- 200 a year; four hold one blank on a router's fixture plate.
- Job: presses down one corner of the blank, and turns aside so that the blank lifts straight out with the strap still in place.
- Blank: aluminium, 5 mm thick, with corners of R10.
- Fixture: an M5 thread 3 mm outside the blank's two edges, measured from where they would meet in a sharp corner.
- The strap must stay level, although only one end has the blank under it.
- Load: the M5 screw is tightened to 2 N m, which pulls with 2 / (0.2 x 0.005) = 2,000 N.
- Room: the spindle's nut passes 14 mm above the blank.
- Chips and frequent use.

Along the diagonal, the screw is 13 x √2 - 10 = 8.4 mm from the blank's rounded corner. The nose reaches 15, so it covers 6.6 mm of the blank. With a width of 12.7, the turned strap's edge is 6.35 from the screw and clears the corner by 2 mm.

An M4 thread 16 mm behind the screw takes a jack screw, which stands on the fixture and keeps the strap level. The tail runs on to 32 and gives a finger something to turn.

With the blank touching at the nose's tip, it gets 2,000 x 16 / 31 = 1,030 N. At the 5.5 mm hole that bends a section 7.2 x 6.35 to about 320 MPa. Aluminium 6061 would yield, so the strap is 42CrMo4, sawn from flat bar and drilled. At 6.35 thick it leaves room for a 5 mm screw head under the spindle.

The model, in build123d:

```python
"""Strap."""

from build123d import *

THIN_BAR = 6.35
PITCH = {3: 0.5, 4: 0.7, 5: 0.8, 6: 1, 8: 1.25, 10: 1.5, 12: 1}
TAP_DRILL = {3: 2.5, 4: 3.3, 5: 4.2, 6: 5, 8: 6.8, 10: 8.5, 12: 11}
CLEAR = {3: 3.4, 4: 4.5, 5: 5.5, 6: 6.6, 8: 9, 12: 12.5}
STRAP_NOSE, STRAP_TAIL, STRAP_JACK, STRAP_W = 15, 32, 16, 12.7
X, Y, Z = Vector(1, 0, 0), Vector(0, 1, 0), Vector(0, 0, 1)


def at(x=0, y=0, z=0, up=Z, along=None):
    """A place whose z axis is up and whose x axis is along."""
    return Plane((x, y, z), x_dir=along or (Y if abs(up.X) > 0.9 else X), z_dir=up).location


def slab(x0, x1, y0, y1, z0, z1, mode=Mode.ADD):
    with Locations(((x0 + x1) / 2, (y0 + y1) / 2, (z0 + z1) / 2)):
        Box(abs(x1 - x0), abs(y1 - y0), abs(z1 - z0), mode=mode)


def drilled(d, places, depth=None):
    with Locations(*places):
        Hole(d / 2, depth)


def tapped(m, places, depth=None):
    """A thread at its major diameter; a blind one is drilled two pitches deeper."""
    drilled(m, places, depth)
    if depth:
        drilled(TAP_DRILL[m], places, depth + 2 * PITCH[m])


with BuildPart() as strap:
    slab(-STRAP_NOSE, STRAP_TAIL, -STRAP_W / 2, STRAP_W / 2, 0, THIN_BAR)
    drilled(CLEAR[5], [at()])
    tapped(4, [at(STRAP_JACK)])

result = strap.part
```
